Inside a mains connector, one insulating block must hold three screw terminals and close the rear of the plug-in nose. Datum: middle of the mating face, y rearward, z toward the cord.

Contact tails, 3.3 x 0.8, enter from the front with undersides at z -1.4 (x ±7) and z -5.4 (x 0). Their cages, 5.6 wide, 5.4 long and 7.5 high, centre on y 33.4 and 41.4 and start 3.2 below the tails. Cores come from behind; screws are turned from above.

The nose ends at y 29, with cheeks 20.4 apart behind that. It has side windows at y 19.8 to 22.2, z -7.1 to -4.1, reached along walls at x ±10.1. Housing floor and ceiling: z -8.7 and 7.5; backing ribs at y 45.6.

It also seats a 3.2 mm spring at y 17, z 3.8 (6 N), stops a rod, 6 mm wide, z 3.8 to 6.5 and hollowed 3.4 mm wide to pass over the spring's seat, when its rear end arrives at y 26.6, and backs a lock plate's foot, 4.9 wide, at y 6.2, z -6.85 to -5.4. Flame retardant, 250 V.

The block does its wiring work from above and its mechanical work toward the front, so the mould draws upward and one slide pulls forward. Flame-retardant PA6 with 30% glass suits the long front features.

- **Terminals:** bays 5.8 x 5.6 let the cages rise without turning. The tails rest on ledges at both ends of each bay. The outer bays are open at the side, where the nose's cheeks close them; that keeps the block to 20.2 mm. Behind y 40 it narrows to 9.4 mm round the earth terminal.
- **Bulkhead:** 1.6 mm thick, with 3.5 x 1 mm slots for the tails.
- **Front:** a finger reaches 22.8 mm forward to shut the pocket behind the plate's foot. Above it stand the spring's seat, with a 2.1 mm spigot, and the rod's stop.
- **Snap arms:** 1 mm thick. Each barb bends its arm about 0.5 mm over 7 mm, a strain of 1.5 x 1 x 0.5 / 7² = 1.5%, once in assembly.

The part in CadQuery (millimetres):

```python
"""Contact carrier."""

import math

import cadquery as cq

DRAFT = 0.6
PLAY = 0.1
POLE_X, LIVE_Z, EARTH_Z = 7, 2, -2
POLES = [(-POLE_X, LIVE_Z), (POLE_X, LIVE_Z), (0, EARTH_Z)]
NECK_END = 29
CHEEK_X = 10.2
LOCK_FLOOR = -6.85
BODY_TOP = 9.3
BODY_BOTTOM = -10.5
WALL = 1.8
ROD_W = 6
ROD_H = 2.7
ROD_Z = 3.8
POST_END = 22.9
STROKE = 3.6
PIVOT_Y = 5
ROD_STROKE = STROKE + PLAY  # the rod's travel to its stop on the carrier
PLATE_T = 1
PLATE_W = 4.9
SPRING_D = 3.2
SPRING_L = 11
SPRING_Y = 6
SPIGOT_D = 2.1
SPIGOT_L = 2
STRIP = 0.8
TAIL_DROP = 3.4
TAIL_W = 3.3
CAGE_W = 5.6
CAGE_L = 5.4
CAGE_FLOOR = 1.2
CORE_W, CORE_H = 2.3, 2  # the way in under the tail, for cores of 0.75 to 1.5 mm2
TAIL_SLOT = (TAIL_W + 2 * PLAY, STRIP + 2 * PLAY)
CARRIER_W = 2 * (CHEEK_X - PLAY)
STEM_W, STEM_Y, BULKHEAD, BARRIER, BAY_L, STAGGER = 9.4, 40, 1.6, 1.2, CAGE_L + 2 * PLAY, 8
LIVE_Y = NECK_END + BULKHEAD + BAY_L / 2
EARTH_Y = LIVE_Y + STAGGER  # nearest the cord, so that the earth core has slack
CARRIER_END = EARTH_Y + BAY_L / 2 + BARRIER
TERMINALS = [(x, LIVE_Y if x else EARTH_Y, z - TAIL_DROP) for x, z in POLES]
CARRIER_FLOOR, CARRIER_WAIST = BODY_BOTTOM + WALL + 2 * PLAY, EARTH_Z - TAIL_DROP - PLAY
ARM_X, ARM_T, ARM_H, ARM_Z, BARB, BARB_Y, BARB_L, BARB_H = 10, 1, 2.6, -5.6, 0.55, 22, 1.9, 2.3
BODY_H = BODY_TOP - BODY_BOTTOM
SIDES = (-1, 1)


def across(y):
    """The cross section at y, facing the inlet."""
    return cq.Workplane("XZ", origin=(0, y, 0))


def level_at(z, x=0, y=0):
    """The horizontal workplane at z."""
    return cq.Workplane("XY", origin=(x, y, z))


def span(plane, u0, u1, v0, v1):
    """A rectangle on the workplane, from its limits."""
    return plane.center((u0 + u1) / 2, (v0 + v1) / 2).rect(u1 - u0, v1 - v0)


def tail_slots():
    """The ways for the contacts' tails through the carrier's bulkhead."""
    return (
        across(NECK_END)
        .pushPoints([(x, z + TAIL_SLOT[1] / 2) for x, y, z in TERMINALS])
        .rect(*TAIL_SLOT)
        .extrude(-BULKHEAD - 0.2)
    )


bay, way = CAGE_W / 2 + PLAY, TAIL_W / 2 + 2 * PLAY

# Above the waist
half = [
    (CARRIER_W / 2, NECK_END - 1),
    (CARRIER_W / 2, STEM_Y),
    (STEM_W / 2, STEM_Y),
    (STEM_W / 2, CARRIER_END),
]
carrier = (
    level_at(CARRIER_WAIST)
    .polyline(half + [(-u, v) for u, v in reversed(half)])
    .close()
    .extrude(BODY_TOP - WALL - 2 * PLAY - CARRIER_WAIST, taper=DRAFT)
)
# Below the waist: the wide part and the stem
for width, end in ((CARRIER_W, STEM_Y), (STEM_W, CARRIER_END)):
    carrier = carrier.union(
        span(level_at(CARRIER_WAIST), -width / 2, width / 2, NECK_END - 1, end)
        .extrude(CARRIER_FLOOR - CARRIER_WAIST, taper=DRAFT)
    )
# Square front face
carrier = carrier.cut(across(NECK_END).rect(2 * CARRIER_W, 4 * BODY_H).extrude(2))

flare = BODY_H * math.tan(math.radians(DRAFT))  # a pocket's draft, from its floor to its mouth
for x, y, z in TERMINALS:
    low, rear = z - CORE_H - CAGE_FLOOR, y + BAY_L / 2
    pockets = [
        (low, (-bay - (x < 0), bay + (x > 0), y - BAY_L / 2, rear)),  # the cage's bay; the nose's cheeks shut the outer two
        (z - PLAY, (-way, way, y if x else NECK_END + BULKHEAD, CARRIER_END + 1)),  # the tail lies on ledges at both ends
        (z - CORE_H, (-CORE_W / 2, CORE_W / 2, y, CARRIER_END + 1)),  # the bare core
        (low, (PLAY - way, way - PLAY, rear + BARRIER + PLAY, CARRIER_END + 1)),  # its insulation
    ]
    for level, (u0, u1, v0, v1) in pockets:
        carrier = carrier.cut(
            span(level_at(level + BODY_H, x), u0 - flare, u1 + flare, v0 - flare, v1 + flare)
            .extrude(-BODY_H, taper=DRAFT)
        )
    # Coring from below
    length = STAGGER if x else STAGGER - BARRIER
    core = cq.Sketch().rect(2 * way, length).vertices().fillet(0.5)
    carrier = carrier.cut(
        level_at((low if x else z - PLAY) - BARRIER, x, NECK_END + BULKHEAD + length / 2)
        .placeSketch(core)
        .extrude(-BODY_H, taper=-DRAFT)
    )
carrier = carrier.cut(tail_slots())

# Finger that closes the pocket behind the lock plate's foot
carrier = carrier.union(
    span(across(NECK_END), -PLATE_W / 2 - 0.2, PLATE_W / 2 + 0.2, LOCK_FLOOR - PLAY, EARTH_Z - TAIL_DROP)
    .extrude(NECK_END - PIVOT_Y - PLATE_T - 2 * PLAY, taper=DRAFT)
)

# Spring seat, and the rod's rear stop
carrier = carrier.union(
    across(NECK_END)
    .center(0, ROD_Z)
    .circle(SPRING_D / 2)
    .extrude(NECK_END - SPRING_Y - SPRING_L, taper=DRAFT)
)
carrier = carrier.union(
    across(SPRING_Y + SPRING_L)
    .center(0, ROD_Z)
    .circle(SPIGOT_D / 2)
    .extrude(SPIGOT_L, taper=5)
)
carrier = carrier.union(
    span(across(NECK_END), -ROD_W / 2, ROD_W / 2, ROD_Z + 1, ROD_Z + ROD_H)
    .extrude(NECK_END - POST_END - ROD_STROKE)
)

# Snap arms
for s in SIDES:
    arm = (
        across(NECK_END)
        .center(s * (ARM_X - ARM_T / 2), ARM_Z)
        .rect(ARM_T, ARM_H)
        .extrude(NECK_END - BARB_Y + BARB_L, taper=DRAFT)
    )
    barb = (
        level_at(ARM_Z)
        .polyline([(s * (ARM_X + x), BARB_Y - y) for x, y in [(-0.2, 0), (BARB, 0), (BARB, 0.5), (-0.2, BARB_L)]])
        .close()
        .extrude(BARB_H / 2, both=True)
    )
    carrier = carrier.union(arm).union(barb)

result = carrier
```
